Twelve screws clamp a robot's aluminium forearm to the carrier of its wrist reducer. Their heads would sink into the casting; this part has to stop that.

- Screws: M8, class 12.9, 28 kN each, with 13 mm heads. They stand on a 59 mm radius at 36°, 52°, 68° and 84°, and again 120° and 240° further round.
- The casting is A356-T6, with 9 mm holes, and should see no more than 130 MPa.
- Its milled seat is 141 mm across. An oil plug in the middle needs 30 mm.
- The joint must pass 2,500 N m by friction.
- 800 are needed a year.

A bare head bears on only 69 mm² round its 9 mm hole, which is 405 MPa and far beyond the casting. The load has to fan out first, through something much harder than aluminium. S355 plate does that, laser-cut, tumbled and blackened.

At 4 mm thick, the load spreads at 45° from 13 to 21 mm. That gives 99 MPa under a lone screw, and about 115 where neighbours, 16.4 mm apart, overlap. The ring runs from 96 to 139 across, so the 21 mm circles lie wholly on it, with 1 mm left round the rim of the seat.

One ring is better than twelve washers: with 16.4 mm between screws, washers 21 across would not fit.

With the preload kept, friction passes 12 × 28 kN × 0.15 × 0.059 m = 2,970 N m.

The model, in build123d:

```python
"""Pressure ring."""

import math
from collections import namedtuple
from dataclasses import dataclass
from build123d import *

def polar(radius, angle):
    return radius * math.cos(math.radians(angle)), radius * math.sin(math.radians(angle))


def ring(diameter, count, start=0):
    return [polar(diameter / 2, start + 360 * k / count) for k in range(count)]


THREADS = {3: (0.5, 3.4, 5.5, 2.5), 4: (0.7, 4.5, 7, 3), 5: (0.8, 5.5, 8.5, 4), 6: (1, 6.6, 10, 5), 8: (1.25, 9, 13, 6),
           10: (1.5, 11, 16, 8), 12: (1.75, 13.5, 18, 10), 16: (2, 17.5, 24, 14), 20: (2.5, 22, 30, 17), 24: (3, 25, 36, 19)}
PITCH, CLEAR, HEAD, KEY = ({d: row[k] for d, row in THREADS.items()} for k in range(4))
Socket = namedtuple("Socket", "thread width up reach")  # a turnable angle socket: M23 takes cores to 2.5 mm2
M23 = Socket(23, 26, 22, 28)


@dataclass(frozen=True)
class Motor:
    """Flange, spigot, bolt circle and shaft of the 130 servo frame; keys to DIN 6885."""
    name: str
    square: float
    length: float
    flange: float
    relief: float
    cap: float
    spigot: float
    circle: float
    screw: tuple
    shaft: float
    shaft_length: float
    key: tuple  # width, height above the shaft
    centre_screw: int
    sleeve: float
    seal: tuple
    bearing: tuple
    power: Socket


WRIST_MOTOR = Motor("Wrist motor", 130, 235, 12, 28, 116, 110, 145, (8, 25), 24, 45, (8, 3), 6, 38, (38, 52, 7), (25, 52, 15), M23)


@dataclass(frozen=True)
class Offset:
    """The centre gear, cable tube and offset pinion of a hollow reducer."""
    module: float
    wheel: int
    pinion: int
    face: tuple
    angle: float
    bore: float
    bearing: tuple
    tube: tuple  # bore, seal track, collar
    seal: tuple
    deck: float

    @property
    def distance(self):
        return self.module * (self.wheel + self.pinion) / 2

    @property
    def shoulder(self):
        return self.face[0] - 4

    @property
    def wheel_seat(self):
        return self.bearing[0] + 6

    @property
    def tube_seat(self):
        """Wider than the seal's track, which so passes the carrier untouched."""
        return self.tube[1] + 4


@dataclass(frozen=True)
class Gearbox:
    """A two-stage cycloidal reducer. z = 0 is the face of its case on the motor's housing, +z is toward the output."""
    name: str
    motor: Motor
    motor_z: float
    outside: float
    spigot: float
    back: float
    flange: float
    out: float
    carrier: float
    case_circle: float
    case_count: int
    case_screw: tuple
    rows: tuple  # radius and angles of the carrier's screws in each third
    carrier_screw: tuple
    floor: float
    dowel: tuple
    module: float
    sun: int
    planet: int
    pins: int
    face: tuple
    crank: float
    pinion_screw: int
    offset: Offset = None
    washer: float = 0  # a steel ring under the carrier's screws, where they clamp aluminium

    @property
    def orbit(self):
        return self.module * (self.sun + self.planet) / 2

    @property
    def stage_ratio(self):
        return 1 + self.planet / self.sun * self.pins

    @property
    def ratio(self):
        return self.stage_ratio * (self.offset.wheel / self.offset.pinion if self.offset else 1)

    @property
    def case_spots(self):
        return ring(self.case_circle, self.case_count, 180 / self.case_count)

    @property
    def carrier_spots(self):
        return [polar(radius, angle + third) for third in (0, 120, 240) for radius, angles in self.rows for angle in angles]

    @property
    def race(self):
        """Outside diameter and width of a main bearing."""
        return round((2 * self.spigot + self.carrier) / 3), round((self.back + self.out) / 7)

    @property
    def stack(self):
        """Where the rear bearing, the two discs, the front bearing and the seal begin."""
        front = self.out - PILOT - 10 - self.race[1]
        rear = -self.back + self.race[1] + 4
        top = front if self.offset else min(front, self.face[0] - 10)
        return -self.back, rear + 1, (rear + top) / 2, front, front + self.race[1] + 1

    @property
    def disc(self):
        return self.stack[2] - self.stack[1] - 1

    @property
    def motor_at(self):
        return Pos(*(polar(self.offset.distance, self.offset.angle) if self.offset else (0, 0)), self.motor_z)

    @property
    def teeth(self):
        """Module, teeth, and the pinion's face measured from the motor's flange."""
        module, count, face = (self.offset.module, self.offset.pinion, self.offset.face) if self.offset else (self.module, self.sun, self.face)
        return module, count, face[0] - 1 - self.motor_z, face[1] + 1 - self.motor_z


PILOT = 4
OUTER_ROW = (36, 52, 68, 84)
A5 = Gearbox("A5", WRIST_MOTOR, -65, outside=205, spigot=170, back=30, flange=18, out=55, carrier=148, case_circle=188, case_count=16,
             case_screw=(8, 35), rows=((59, OUTER_ROW),), carrier_screw=(8, 40), floor=22, dowel=polar(42, 60), module=1, sun=18, planet=54, pins=40,
             face=(36, 46), crank=16, pinion_screw=80, washer=4)
PRESSURE_RING = (96, 139)

with BuildPart() as washer:
    with BuildSketch():
        Circle(PRESSURE_RING[1] / 2)
        Circle(PRESSURE_RING[0] / 2, mode=Mode.SUBTRACT)
        with Locations(*A5.carrier_spots):
            Circle(CLEAR[A5.carrier_screw[0]] / 2, mode=Mode.SUBTRACT)
    extrude(amount=A5.washer)

result = washer.part
```
